- Joins a drone arm's hinge seat to the frame, between two 3 mm decks 60 mm apart.
- Datum: centre of the face that takes the seat; y across, z up.
- Seat: four M6 screws at (±22.5, ±17) and two 4 × 12 mm slotted spring pins at (±26, 0), half their length in each piece. The whole pattern is turned 9° anticlockwise, seen from the seat.
- Each deck: M6 screws at y = ±37 and 8 × 16 mm slotted spring pins at y = ±10, all 10 mm behind the face. The pins must end 2 mm proud of the deck.
- Two 7 mm power leads and one 4 mm lead pass through the centre, with their plugs, the largest 28 × 14 mm across. Their slack is coiled in the arm.
- Load: 389 N m at the deck pins, lifting the arm.
- Outdoors, wet.
- 600 a year.

Every face is flat and square, so this is a length of 6061-T6 flat bar, 20 × 100 mm, sawn to the 60 mm between the decks and milled to 92 mm wide, which is not a stock width. Only holes remain to be made. The 9° is drilled into the seat's pattern, which keeps the block itself square to the decks.

A 36 mm bore passes the leads and their plugs, the largest of which measures 31.3 mm across its corners. Sharp edges would chafe the leads, so both ends of the bore have a 1.5 mm chamfer, which ends 4.5 mm clear of the deck pins' holes. The deck pins' holes are 11 mm deep: 16 mm less the 3 mm deck and the 2 mm that stands proud. The pins bottom there, so their height needs no setting. About 2 mm of metal is left between those holes and the bore, or 1.4 mm at the point of a plain drill, so neither can grow.

The decks take the moment as a couple of 389 / 0.063 = 6.2 kN, or 3.1 kN on each pin. The M6 threads, 15 mm deep, only clamp.

The part in FreeCAD (millimetres):

```python
"""Left corner block. The origin lies 35 mm in front of the brief's datum, toward the arm; x points out along the arm."""

import math
import FreeCAD as App
import Part
from FreeCAD import Vector

PITCH = {3: 0.5, 4: 0.7, 5: 0.8, 6: 1, 8: 1.25, 10: 1.5}
SHEET = 3
FRAME_H = 60
BLOCK_T, BLOCK_W, BLOCK_SCREW, BLOCK_THREAD = 20, 92, 37, 15
FRAME_PIN = (8, 16)
PIN_PROUD = 2
BLOCK_PIN = 10
HINGE_ROLL = 9
BLOCK_BORE = 36
BORE_CHAMFER = 1.5
SEAT_DEPTH = 35
SEAT_BOLTS = (45, 34)
SEAT_PIN = (4, 12)
SEAT_PIN_Y = 26
MIDDLE = [(0, 0)]


def cos(degrees):
    return math.cos(math.radians(degrees))


def sin(degrees):
    return math.sin(math.radians(degrees))


def turned(point, degrees):
    return point[0] * cos(degrees) - point[1] * sin(degrees), point[0] * sin(degrees) + point[1] * cos(degrees)


def both_sides(points):
    return [(side * x, y) for side in (1, -1) for x, y in points]


def level(z):
    return App.Placement(Vector(0, 0, z), App.Rotation())


def underside(z):
    """The plane at height z, facing down, with x kept and y reversed."""
    return App.Placement(Vector(0, 0, z), App.Rotation(Vector(1, 0, 0), 180))


def drill(piece, d, depth, spots, on):
    """Holes from the plane down into the piece in hand."""
    down = on.Rotation.multVec(Vector(0, 0, -1))
    return piece.cut([Part.makeCylinder(d / 2, depth, on.multVec(Vector(x, y, 0)), down) for x, y in spots])


def tap(piece, d, depth, spots, on):
    """Blind tapped holes: the core hole runs three pitches past the thread."""
    pitch = PITCH[d]
    piece = drill(piece, d, depth, spots, on)
    return drill(piece, round((d - pitch) * 20) / 20, depth + 3 * pitch, spots, on)


def lead_in(piece, d, spots, on, size=BORE_CHAMFER):
    """Chamfers at the mouths of holes in the plane."""
    down = on.Rotation.multVec(Vector(0, 0, -1))
    return piece.cut([Part.makeCone(d / 2 + size, d / 2, size, on.multVec(Vector(x, y, 0)), down) for x, y in spots])


SEAT_HOLES = [(a * SEAT_BOLTS[0] / 2, b * SEAT_BOLTS[1] / 2) for a in (1, -1) for b in (1, -1)]
BLOCK_SCREWS = [(-SEAT_DEPTH - BLOCK_T / 2, side * BLOCK_SCREW) for side in (1, -1)]
BLOCK_PINS, SEAT_PINS = [(-SEAT_DEPTH - BLOCK_T / 2, side * BLOCK_PIN) for side in (1, -1)], both_sides([(SEAT_PIN_Y, 0)])
roll = HINGE_ROLL

# x of the face runs along y, y along z, and its normal along x
face = App.Placement(Vector(-SEAT_DEPTH, 0, 0), App.Rotation(Vector(1, 1, 1), 120))
back = App.Placement(Vector(-SEAT_DEPTH - BLOCK_T, 0, 0), App.Rotation(Vector(0, 1, 0), -90))

block = Part.makeBox(BLOCK_T, BLOCK_W, FRAME_H, Vector(-SEAT_DEPTH - BLOCK_T, -BLOCK_W / 2, -FRAME_H / 2))
block = drill(block, BLOCK_BORE, BLOCK_T, MIDDLE, face)
for mouth in (face, back):
    block = lead_in(block, BLOCK_BORE, MIDDLE, mouth)  # the leads bear on these edges
block = drill(block, 6, BLOCK_T, [turned(p, roll) for p in SEAT_HOLES], face)
block = drill(block, SEAT_PIN[0], SEAT_PIN[1] / 2 + 1, [turned(p, roll) for p in SEAT_PINS], face)
for end in (level(FRAME_H / 2), underside(-FRAME_H / 2)):
    block = tap(block, 6, BLOCK_THREAD, BLOCK_SCREWS, end)
    block = drill(block, FRAME_PIN[0], FRAME_PIN[1] - SHEET - PIN_PROUD, BLOCK_PINS, end)

result = block.removeSplitter()
Part.show(result)
```
